Every pivot of a folding level turns on a pin that must stay fast in an ABS fork while an acetal link turns round it, and must keep a disc spring pressed down with 170 N. Depths from the fork's top edge, which the pin may not stand above: an 8.3 mm socket to 3.2 mm, then an 8.0 mm bore to 12.5 mm; the pressed spring's top at 13.1 mm (5.2 mm hole); the link's 5.0 mm bore from 15.4 to 35.4 mm and its 4.8 mm foot to 36.9 mm; the lower lug's 4.8 mm bore from 37.2 to 45.2 mm; a washer, 5.3 mm inside and 9 mm outside, to 46.2 mm; and a magnet at 47.8 mm. The link should be slightly tight at both ends of its bore, and 800,000 pins are needed a year.

A shoulder rivet does all of this in one piece. Cold heading from C10C wire suits 800,000 a year and holds the diameters without grinding; zinc plating keeps off rust.

The head is 8 mm across and 12.9 mm long, so its top lies 0.2 mm under the edge and its shoulder lands on the spring. An 8.1 mm knurl, 6 mm long, bites into the upper bore and stops the pin turning.

Below the shoulder a 5.04 mm neck, 3.8 mm long, fits the top of the link's bore. The 4.84 mm shank passes that bore freely, then fits the link's foot and the lower lug. Both fits are 0.04 mm tight.

The hollow tail is rolled over the washer to 7.4 mm across and 0.8 mm high. It holds the spring's force against the lower lug alone, and clears the magnet by 0.8 mm.

The part in OpenSCAD (millimetres):

```openscad
// Hinge pin. A shoulder rivet with its shoulder at z = 0; tail is what stands out of the washer before it is rolled over.

$fn = 96;

HEIGHT = 50;
BORE = 4.8;  // for the pin's shank, in the link's foot and the lower lug
WASHER_SEAT = [9.2, 4.8];
LINK_H = 24.4;
RECESS_DEEP = 0.9;
NECK_BORE = 5;
SPRING_FITTED = 0.6;
HEAD_D = 8;
HEAD_R = 0.3;
HEAD_SUNK = 0.2;
KNURL_D = 8.1;  // fast in the upper lug; its teeth are drawn as a plain band
KNURL_Z = [1, 7];
TIGHT = 0.04;
NECK_LONG = 3.8;
NECK_RAMP = 0.3;
SHANK_D = BORE + TIGHT;
NECK_D = NECK_BORE + TIGHT;
HOLLOW_D = 3.3;  // the hollow tail is rolled over the washer
ROLL_D = 7.4;
ROLL_H = 0.8;
WASHER_T = 1;
SPRING_Y = LINK_H / 2 - RECESS_DEEP;
SHOULDER_Y = SPRING_Y + SPRING_FITTED;
WASHER_Y = WASHER_SEAT[1] - WASHER_T - HEIGHT / 2;
HEAD_H = HEIGHT / 2 - HEAD_SUNK - SHOULDER_Y;
GRIP = SHOULDER_Y - WASHER_Y;
tail = undef;

END_D = tail ? SHANK_D : ROLL_D;
END_H = tail ? tail : ROLL_H;
eps = 0.01;

// Half profiles, with the pin's axis along y

module band(d, z0, z1) {
    translate([0, z0]) square([d / 2, z1 - z0]);
}

module round_band(d, z0, z1, r) {
    intersection() {
        offset(r = r) offset(delta = -r)
            translate([-d / 2, z0]) square([d, z1 - z0]);
        band(d + 2, z0 - 1, z1 + 1);
    }
}

module head() {
    round_band(HEAD_D, 0, HEAD_H, HEAD_R);
}

module knurl() {
    band(KNURL_D, KNURL_Z[0], KNURL_Z[1]);
}

module neck() {
    band(NECK_D, -NECK_LONG, 0);
}

module ramp() {
    polygon([
        [0, -NECK_LONG - NECK_RAMP],
        [SHANK_D / 2, -NECK_LONG - NECK_RAMP],
        [NECK_D / 2, -NECK_LONG],
        [0, -NECK_LONG]
    ]);
}

module shank() {
    band(SHANK_D, -GRIP, 0);
}

// Rounded at its lower edge only
module end() {
    intersection() {
        round_band(END_D, -GRIP - END_H, -GRIP + 2 * HEAD_R, HEAD_R);
        band(END_D + 2, -GRIP - END_H - 1, -GRIP);
    }
}

module hollow() {
    translate([-eps, -GRIP - SHANK_D])
        square([HOLLOW_D / 2 + eps, SHANK_D]);
}

module pin() {
    rotate_extrude()
        difference() {
            union() {
                head();
                knurl();
                neck();
                ramp();
                shank();
                end();
            }
            hollow();
        }
}

pin();
```
